Hold a glass window, 68 x 70 x 3 mm, into its pocket from inside the front cap of a sealed outdoor laser head, evenly enough that the foam gaskets on both its faces keep water out. Centred on the window, the cap has a 59 x 61 mm beam opening and four M3 threads on a pattern 77 mm wide by 48 mm high; the pocket is 5 mm deep, and each 1.5 mm gasket is to end at 1 mm. The housing round it leaves 71 mm between two screw ports at mid-height, about 86 mm at the threads' height, and 76 mm from top to bottom. Only the gaskets' pressure loads it, and 300 are used a year.

The glass and two squeezed gaskets fill the 5 mm pocket exactly, so a flat frame drawn down on the cap's face sets the squeeze by itself. It needs stiffness between its screws, and 2 mm stainless gives that in a thin frame with no coating to flake near the optics.

The frame is 69 x 74 mm, which covers the glass's edge all round and passes between the housing's screw ports. The M3 threads lie wider than that, so four round ears, 7.5 mm high, reach out to them above and below the ports. The opening repeats the cap's 59 x 61 mm, so the retainer never cuts into the beam.

It is one laser-cut blank, tumbled so that no burr marks the gasket. The 3.4 mm holes let it settle to the threads.

The part in CadQuery (millimetres):

```python
"""Window retainer."""

import cadquery as cq

CLEAR = {3: 3.4, 4: 4.5, 5: 5.5, 8: 9}
OPENING = (59, 61)
RETAINER, RETAINER_SCREWS, RETAINER_T = (69, 74), (77, 48), 2

t = RETAINER_T

ears = (
    cq.Workplane("XY")
    .pushPoints([(0, side * RETAINER_SCREWS[1] / 2) for side in (-1, 1)])
    .slot2D(RETAINER_SCREWS[0] + 7.5, 7.5)
    .extrude(t)
)

opening = (
    cq.Workplane("XY")
    .box(*OPENING, t, centered=(True, True, False))
    .edges("|Z")
    .fillet(3.5)
)

plate = (
    cq.Workplane("XY")
    .box(*RETAINER, t, centered=(True, True, False))
    .edges("|Z")
    .fillet(4)
    .union(ears)
    .cut(opening)
    .faces(">Z")
    .workplane(origin=(0, 0, t))
    .rarray(*RETAINER_SCREWS, 2, 2)
    .hole(CLEAR[3])
)

result = plate
```
